Fitters reach the belts in a robot's outer arm through a window in its floor, and this plate covers it. On the flat underside, with x from the elbow axis, the window runs from x 92 to 210 and 18 mm to each side. Stop buffers sweep up to x 72, a nose flange begins at x 233, and customers' accessory threads start 34.5 mm from the centre line. When the arm folds, a cable fitting passes 5 mm below the underside. The plate carries no load, but it comes off and on at belt service, in a dry hall. The floor round the window is 6 mm thick aluminium. Production is 1,000 robots a year with one plate each.

What limits this plate is the 5 mm below the arm. A 1.5 mm sheet with 1.65 mm button heads takes 3.15 mm and leaves nearly 2 mm to the passing fitting, so the plate can simply lie on the underside and the casting needs no recess.

It is 142 x 60 mm, from x 80 to 222, and laps the window by 12 mm all round. That gives room for M3 screws in solid floor, 24 mm from the centre line, and keeps the edge 4.5 mm from the accessory threads. Six screws, 64 mm apart along each side, hold thin sheet close to the face. Aluminium 5052, laser-cut and deburred, needs no coating indoors. The corners have a 6 mm radius, since hands come near them.

The model, in build123d:

```python
"""Belly plate."""

from build123d import *

CLEAR = {3: 3.4, 4: 4.5, 5: 5.5, 6: 6.6, 8: 9}
SHEET = 1.5


def both(*places):
    """Each place and its twin across the centre line."""
    return [(x, side * y) for x, y in places for side in (1, -1)]


BELLY_SPAN = (80, 222)
BELLY_HALF = 30
BELLY_HOLES = both((87, 24), (151, 24), (215, 24))


def oblong(x0, x1, half, corner):
    with BuildSketch() as sketch:
        with Locations(((x0 + x1) / 2, 0)):
            RectangleRounded(x1 - x0, 2 * half, corner)
    return sketch.sketch


def pierced(outline, thick, *holes):
    """A flat sheet with groups of round holes (diameter, places)."""
    with BuildPart() as sheet:
        with BuildSketch():
            add(outline)
            for diameter, places in holes:
                with Locations(places):
                    Circle(diameter / 2, mode=Mode.SUBTRACT)
        extrude(amount=thick)
    return sheet.part


result = pierced(oblong(*BELLY_SPAN, BELLY_HALF, 6), SHEET, (CLEAR[3], BELLY_HOLES))
```
